Hold a small loudspeaker down on its foam gasket, so that it does not buzz. The speaker weighs 9 g and fires through a grille in the floor of a pet robot.

Take the top of its steel rim as z 0, with the gasket already squeezed by 0.5 mm. The rim is 36 mm across. The basket rises inside it, 30.6 mm across at its foot and up to z 4.3, with terminals on top that must stay free. A fixed wall of 36.6 mm inner diameter surrounds the speaker up to z 0.8. Two posts for 2.2 mm screws stand opposite each other, 23 mm from the centre, with their tops at z 3.3. A chute passes overhead, so stay under z 6.

We build 30,000 robots a year, one speaker in each.

Even pressure on the gasket stops the buzz, so the clamp is a full ring and not two fingers. It stands on the steel rim between radius 16.1 and 17.9 mm, outside the basket and inside the surrounding wall. The middle stays open for the magnet, terminals and leads.

Two ears, 2 mm thick, reach out to the posts. Their undersides are 3.3 mm above the ring's foot, so they land on the posts just as the gasket reaches its 0.5 mm squeeze. The screws can then be driven tight without crushing the foam. The whole part is 5.3 mm high and passes under the chute.

It is moulded in ABS, which is stiff enough for a 9 g speaker and a soft gasket. Ring and ears all draw one way, so the piece lies in one half of the mould under a flat plate. It also fits either way round.

CAD program (FreeCAD, mm):

```python
"""Speaker clamp."""

import FreeCAD as App
import Part
from FreeCAD import Vector

SMALL_CLEAR = 2.5
EAR_T = 2
SPEAKER_Z = 15
SPEAKER_D = 36
SPEAKER_SCREW_R = 23
SPEAKER_EAR_Z = 19.5

r, high = SPEAKER_D / 2, SPEAKER_EAR_Z - SPEAKER_Z - 1.2
ring = Part.makeCone(r - 0.1, r, high + EAR_T).cut(Part.makeCone(r - 1.9, r - 2, high + EAR_T))

ear_r = 3
a = Vector(ear_r, -SPEAKER_SCREW_R, high)
b = Vector(ear_r, SPEAKER_SCREW_R, high)
c = Vector(-ear_r, SPEAKER_SCREW_R, high)
d = Vector(-ear_r, -SPEAKER_SCREW_R, high)
slot = Part.Wire([
    Part.LineSegment(a, b).toShape(),
    Part.Arc(b, Vector(0, SPEAKER_SCREW_R + ear_r, high), c).toShape(),
    Part.LineSegment(c, d).toShape(),
    Part.Arc(d, Vector(0, -SPEAKER_SCREW_R - ear_r, high), a).toShape(),
])
ears = Part.Face(slot).extrude(Vector(0, 0, EAR_T))
ears = ears.cut(Part.makeCylinder(r - 1, EAR_T + 2, Vector(0, 0, high - 1)))
for y in (-SPEAKER_SCREW_R, SPEAKER_SCREW_R):
    ears = ears.cut(Part.makeCylinder(SMALL_CLEAR / 2, EAR_T + 2, Vector(0, y, high - 1)))

result = ring.fuse(ears).removeSplitter()
Part.show(result)
```
